The middle of a 3 m radar dish is a fixed reflector, and a knit on folding ribs continues it outward.
- Front surface: a paraboloid of 1,100 mm focal length, reflecting a wavelength of 31 mm. Heights count from its vertex.
- The knit begins at 402 mm radius, so the reflector ends just inside that.
- Supports behind: a 40 mm post on the axis with four M4 threads on a 28 mm circle, and six 12 mm posts on a 620 mm circle, each with an M4 thread square to the surface. They are cut to suit the back.
- Four screw ends reach 4 mm height between 195 and 213 mm radius. They must not touch.
- In front, the feet of three feed struts reach in over the rim as far as 383 mm radius, 1 mm off the paraboloid. They must not touch either.
- Launch: 10 g along the axis. Sunlight and vacuum.
- Quantity: one a year.

A shallow round shell of which one is made a year is a job for spinning: it needs one turned mandrel, where pressing needs a pair of dies. Soft-working 5052 sheet suits it.

The shell is 788 mm across and ends at 394 mm, 8 mm inside the knit. It is about 35 mm deep. At 1.5 mm thickness it weighs about 2 kg, so 10 g puts under 200 N on ten screws. At 195 mm radius the front surface is 195² / 4,400 = 8.6 mm high, and the back clears the screw ends by about 3 mm.

The six outer posts leave only 84 mm of free rim. Its edge stays plain, without a curl, since the strut feet leave it only 1 mm. The holes for the outer posts are drilled square to the surface, at a slope of 8 degrees, so the screw heads lie flat. Within 36 mm of the axis the dish is flat, which lets it sit on the central post. That departs from the paraboloid by 0.3 mm, a hundredth of the wave.

Left bare, the dish would be a burning mirror. The feed, 0.4 m across, shades 0.13 of its 0.49 m²; the other 0.36 m² gather about 490 W of sunlight and throw most of it on the feed at the focus. So before it is fitted, its front gets a thin coat of matt dark grey paint, of a kind that doesn't outgas in vacuum. The paint soaks up and scatters the light, and the radar's waves pass through it. In full sun the painted dish settles at about 120 °C, which the sheet bears.

The part in FreeCAD (millimetres):

```python
"""Centre dish. Z points to the front, and the vertex of the paraboloid lies at z = 1250. The front is painted matt dark grey, so that it doesn't focus sunlight on the feed."""

import math
import FreeCAD as App
import Part
from FreeCAD import Vector

FOCAL = 1100
VERTEX_Z = 1250
CENTRE_R, CENTRE_T, CENTRE_FLAT_R, CENTRE_SCREW_R = 394, 1.5, 36, 14
DISH_POST_R = 310
DISH_POST_ANGLES = range(0, 360, 60)


def sin(a):
    return math.sin(math.radians(a))


def cos(a):
    return math.cos(math.radians(a))


def polar(r, a):
    return (r * cos(a), r * sin(a))


def circle_of(r, count, start=0):
    return [polar(r, start + k * 360 / count) for k in range(count)]


def slope(r):
    return math.degrees(math.atan(r / (2 * FOCAL)))


def behind(r, depth):
    """The point that lies depth behind the paraboloid, along its normal at r."""
    return Vector(r + depth * sin(slope(r)), 0, VERTEX_Z + r * r / (4 * FOCAL) - depth * cos(slope(r)))


DOWN = Vector(0, 0, -1)
CLEAR = {3: 3.4, 4: 4.5, 5: 5.5, 6: 6.6, 6.35: 7.1, 8: 9, 10: 11, 12: 13.5, 16: 17.5}
CENTRE_SCREWS = circle_of(CENTRE_SCREW_R, 4, 45)
CENTRE_FLAT_Z = behind(CENTRE_FLAT_R, 0).z
DISH_SLOPE = slope(DISH_POST_R)

post_hole = Part.makeCylinder(CLEAR[4] / 2, CENTRE_T + 0.4, behind(DISH_POST_R, -0.2),
                              Vector(sin(DISH_SLOPE), 0, -cos(DISH_SLOPE)))
CENTRE_HOLES = [*[Part.makeCylinder(CLEAR[4] / 2, CENTRE_T + 0.4, Vector(x, y, CENTRE_FLAT_Z + 0.2), DOWN) for x, y in CENTRE_SCREWS],
                *[post_hole.rotated(Vector(0, 0, 0), Vector(0, 0, 1), a) for a in DISH_POST_ANGLES]]

radii = [CENTRE_FLAT_R + (CENTRE_R - CENTRE_FLAT_R) * k / 2 for k in range(3)]
front, back = [behind(r, 0) for r in radii], [behind(r, CENTRE_T) for r in radii]
profile = Part.Wire([
    Part.Arc(*front).toShape(),
    Part.LineSegment(front[-1], back[-1]).toShape(),
    Part.Arc(*back[::-1]).toShape(),
    *Part.makePolygon([back[0], Vector(4, 0, back[0].z), Vector(4, 0, CENTRE_FLAT_Z), front[0]]).Edges,
])
dish = Part.Face(profile).revolve(Vector(0, 0, 0), Vector(0, 0, 1), 360)

result = dish.cut(CENTRE_HOLES)
Part.show(result)
```
